In a three-axis camera mount this bracket carries the roll motor from the yaw motor. All three axes belong to one frame: yaw is z, roll is y, and they meet at the origin.

The yaw motor's turning face, 35 across, looks down at z 73. The roll motor's fixed face looks back at y 71. Both have three M2.5 threads, 4 deep, on a 16 mm circle and a 6 mm hollow shaft. A 2.5 mm lead runs from one shaft to the other and must not hang loose.

The camera and its fork roll 85 degrees each way, forward of y 57. In the fork the camera also pitches 90 degrees each way, about an axis at y -12. Pitched up 65 and rolled 25 degrees, its front corner rises to z 70.5 under the yaw motor. Two 3 mm pins on the fork, at x ±21 and 7.7 below the roll axis, reach back to y 78 and must strike this bracket at 85 degrees. For the yaw stop, a 3 mm pin stands upright in it at x 5, y 20.5.

About 0.6 kg hangs on it, at up to 3.8 g, which the aircraft reaches at full thrust without payload. Build 100 a year, for outdoor use.

The bracket is an L that leaves the yaw motor above the camera and comes down behind it. At 100 a year, with square faces for two motors, it is milled from 6061-T6.

Its upper leg is 5 thick with its underside at z 74. Under a yaw motor at z 73 the underside would be at z 68, and that is too low: it clears the camera when this only rolls or only pitches, but with both together the camera's corner at z 70.5 strikes the leg by 2.5, and can strike the 1.4 high screw heads under it. So the leg is 6 higher, and the heads, at 72.6, clear the corner by 2.1. This needs the yaw motor's face at z 79, which is asked of the mount's designer: the yaw motor stays where it is under the aircraft, and the roll motor, fork and camera hang 6 lower. Round seats, 35 across, match the motors. M2.5 by 8 screws then have 3 mm of thread in the motors' 4.

The neck's width comes from the roll stop. At 85 degrees a pin's centre is 9.5 from the middle. Less its 1.5 radius, that leaves 8, so the neck is 16 wide.

The load of 0.6 × 9.81 × 3.8 = 22 N hangs near the yaw axis, so the moment grows toward the back and reaches about 1.7 N·m. The bracket therefore thickens to 12 mm on its outside, where there is room.

A groove 3.6 wide and 3 deep on the inner faces guides the lead between two 8 mm holes. It doesn't hold it: the groove is open, and 1.1 wider than the lead. So the lead is fixed in it with dabs of neutral-cure silicone, about 20 mm apart and flush with the faces. The two holes stay free of silicone, so that the lead can twist there as the motors turn.

The model, in CadQuery:

```python
"""Yaw arm."""

import math
import cadquery as cq

CLEAR = {2.5: 2.9, 3: 3.4, 4: 4.5, 5: 5.5, 6: 6.6}
CAN_D = 35
CAN_H = 14
CAN_CIRCLE = 16
ARM_T = 5
YAW_Z = 79  # the leg and its screw heads clear the camera's corner, at 70.5
ROLL_Y = 57
NECK_W = 16
LINK_WAY = 8
LINK_R = 7
STOP_PIN = (3, 26)
YAW_PIN_AT = (5, 20.5)
Z = cq.Vector(0, 0, 1)


def polar(r, count, start=0):
    return [(r * math.cos(a), r * math.sin(a)) for a in (math.radians(start + 360 * k / count) for k in range(count))]


MILL_R = 3.3
CAN_SCREWS = polar(CAN_CIRCLE / 2, 3, 270)


def can_seat(thickness):
    """Screw holes and the cable way in a wall that lies on a motor."""
    return (
        cq.Workplane("XY")
        .pushPoints(CAN_SCREWS)
        .circle(CLEAR[2.5] / 2)
        .pushPoints([(0, 0)])
        .circle(LINK_WAY / 2)
        .extrude(thickness)
    )


GROOVE, GROOVE_DEPTH = 3.6, 3  # for the leads, on the inner faces; dabs of silicone hold them
ROLL_BACK = ROLL_Y + CAN_H
YAW_INSIDE = [(0, YAW_Z - ARM_T), (42, YAW_Z - ARM_T), (ROLL_BACK, 43), (ROLL_BACK, 0)]
YAW_OUTSIDE = [(ROLL_BACK + ARM_T, 0), (ROLL_BACK + ARM_T, 14), (ROLL_BACK + 12, 24), (ROLL_BACK + 12, 46), (52, YAW_Z + 4), (33, YAW_Z + 4), (25, YAW_Z), (0, YAW_Z)]


def beside(points, inset, short):
    """The line that runs at inset on the right of the points, and stops short of both ends."""
    p = [cq.Vector(*v) for v in points]
    ways = [(b - a).normalized() for a, b in zip(p, p[1:])]
    p[0], p[-1] = p[0] + ways[0] * short, p[-1] - ways[-1] * short
    sides = [w.cross(Z) for w in (ways[0], *ways, ways[-1])]
    return [(v + (a + b) * (inset / (1 + a.dot(b)))).toTuple()[:2] for v, a, b in zip(p, sides, sides[1:])]


def groove_line(inside):
    return beside(inside, LINK_R, LINK_WAY / 2)


def groove(body, inside, plane):
    points = groove_line(inside)
    width = 2 * (LINK_R + GROOVE_DEPTH)
    for a, b in zip(points, points[1:]):
        slot = (
            cq.Workplane(plane)
            .pushPoints([((a[0] + b[0]) / 2, (a[1] + b[1]) / 2)])
            .slot2D(math.dist(a, b) + width, width, math.degrees(math.atan2(b[1] - a[1], b[0] - a[0])))
            .extrude(GROOVE / 2, both=True)
        )
        body = body.cut(slot)
    return body


def link_eye(d, width, thickness):
    """A round seat that runs out into the link's neck, along +y."""
    neck = cq.Workplane("XY").box(width, d / 2 + 3, thickness, centered=(True, False, False))
    return (
        cq.Workplane("XY")
        .circle(d / 2)
        .extrude(thickness)
        .union(neck)
        .edges("|Z")
        .filter(lambda e: abs(abs(e.Center().x) - width / 2) < 0.01 and e.Center().y < d / 2)
        .fillet(MILL_R)
    )


def on_yaw(wall):
    return wall.translate((0, 0, YAW_Z - ARM_T))


def on_roll(wall):
    return wall.rotate((0, 0, 0), (1, 0, 0), 90).translate((0, ROLL_BACK + ARM_T, 0))


arm = (
    cq.Workplane("YZ")
    .polyline(YAW_INSIDE + YAW_OUTSIDE)
    .close()
    .extrude(NECK_W / 2, both=True)
    .edges("|X")
    .filter(lambda e: e.Center().y > 1 and e.Center().z > 1)  # all corners but those at the two ends
    .fillet(LINK_R)
)
eye = link_eye(CAN_D, NECK_W, ARM_T)
arm = arm.union(on_yaw(eye)).union(on_roll(eye))
arm = groove(arm, YAW_INSIDE, "YZ")

seat = can_seat(ARM_T)
arm = arm.cut(on_yaw(seat)).cut(on_roll(seat))

yaw_pin = cq.Workplane("XY", origin=(*YAW_PIN_AT, YAW_Z)).circle(STOP_PIN[0] / 2).extrude(-ARM_T)
result = arm.cut(yaw_pin)
```
